A small indoor robot has a rocking wheel carrier on each side. This part stands on the robot's steel bottom plate and holds the pin that the carrier rocks on.

Datum: the plate's top face, directly under the middle of the pin.
- Pin: 10 mm diameter, level, running across the robot, axis 17.06 mm up. It must not turn or slide in this part.
- The part stands in a window of the carrier, 34 mm along the pin by 62 mm. A bush flange, 18 mm across and 1 mm thick, lies against each side of the window. The part must keep both flanges in, yet let the carrier rock from -4.5 to 6 degrees.
- A frame post, 15.9 mm across, stands on top at 28 mm height, 8 mm to one side and 13 mm ahead. Its M6 screw comes up through this part.
- Load on the pin: 170 N upward and 120 N fore and aft. The wheel stands outboard, which adds up to 8 N m that tilts the pin.
- After removal it must return to the same position.
- 300 a year.

The window less two flanges leaves 32 mm, so I make the block 31.8 wide. The remaining 0.2 mm lets the carrier rock freely while the flanges stay trapped. It is 50 mm long, which leaves 6 mm at each end of the window, and 28 high to meet the post.

The load is small: 208 N over 10 x 31.8 mm of bore is 0.7 N/mm², and the 8 N m add 6 x 8000/(10 x 31.8²) = 5. Aluminium 6061 is ample, and it mills quickly from flat bar in two set-ups. The bore is reamed to 10.02, and a set screw from above locks the pin.

Four 6.6 mm holes on 16 x 26 mm take the M6 screws, and the post's screw uses one of them. That leaves 4.7 mm of metal between each hole and the pin's bore. Screws in clearance holes don't locate, so two dowel holes sit 19 mm before and behind the pin's axis. They bring the block back to the same place.

CAD program (OpenSCAD, mm):

```openscad
// Pivot block. A dowel and a diamond pin set it on the bottom plate. It holds the carrier's pin, and shuts the flanges of both bushes in.

$fn = 96;
eps = 0.01;

T79 = 7.94;
CLEAR_6 = 6.6;  // clearance hole, ISO 273
SIDES = [-1, 1];
CASTER_H = 73;
PLATE_Z = CASTER_H;
PLATE_TOP = PLATE_Z + T79;
// the pivot shares out the weight
ROCKER_X = 110;
ROCKER_Y = -72;
ROCKER_Z = 98;
ROCKER_WINDOW = [34, 62];
ROCKER_PIN_D = 10;
ROCKER_FLANGE = [18, 1];
ROCKER_FLOAT = 0.2;
PIVOT_BLOCK = [ROCKER_WINDOW[0] - 2 * ROCKER_FLANGE[1] - ROCKER_FLOAT, 50, 28];  // stands in the carrier's window, under a front post
PIVOT_DOWEL = [4, 12];
PIVOT_DOWEL_Y = 19;
POST_PITCH = [204, 170];

// The four corners of a hole pattern.
function grid(pitch, centre = [0, 0]) =
    [for (i = SIDES, j = SIDES) [centre[0] + i * pitch[0] / 2, centre[1] + j * pitch[1] / 2]];

// Cutters for holes: down from the top of the block to a depth.
module holes(points, diameter, depth) {
    for (p = points)
        translate([p[0], p[1], PIVOT_BLOCK[2] - depth - eps])
            cylinder(d = diameter, h = depth + 2 * eps);
}

module rounded(size, radius) {
    offset(r = radius)
        square([size[0] - 2 * radius, size[1] - 2 * radius], center = true);
}

// Cutter for a countersunk hole, down from z = 0, with a 90 degree countersink.
module countersunk_hole(radius, sink_radius, depth) {
    rotate_extrude()
        polygon([
            [0, -depth - eps],
            [radius, -depth - eps],
            [radius, radius - sink_radius],
            [sink_radius + eps, eps],
            [0, eps]
        ]);
}

PIVOT_BLOCK_PITCH = [2 * ROCKER_X - POST_PITCH[0], POST_PITCH[1] + 2 * ROCKER_Y];  // the post's screw is one of the four
PIVOT_DOWEL_HOLES = [for (side = SIDES) [0, side * PIVOT_DOWEL_Y]];
PIVOT_BLOCK_SIDE = [PIVOT_BLOCK[0] / 2, 0, ROCKER_Z - PLATE_TOP];

module pivot() {
    difference() {
        linear_extrude(height = PIVOT_BLOCK[2])
            rounded(PIVOT_BLOCK, 2);
        holes(grid(PIVOT_BLOCK_PITCH), CLEAR_6, PIVOT_BLOCK[2]);
        holes(PIVOT_DOWEL_HOLES, PIVOT_DOWEL[0] - 0.02, PIVOT_BLOCK[2]);
        holes([[0, 0]], 5, PIVOT_BLOCK[2] - PIVOT_BLOCK_SIDE[2]);
        translate(PIVOT_BLOCK_SIDE)
            rotate([0, 90, 0])
                countersunk_hole((ROCKER_PIN_D + 0.02) / 2, ROCKER_PIN_D / 2 + 0.5, PIVOT_BLOCK[0]);
    }
}

pivot();
```
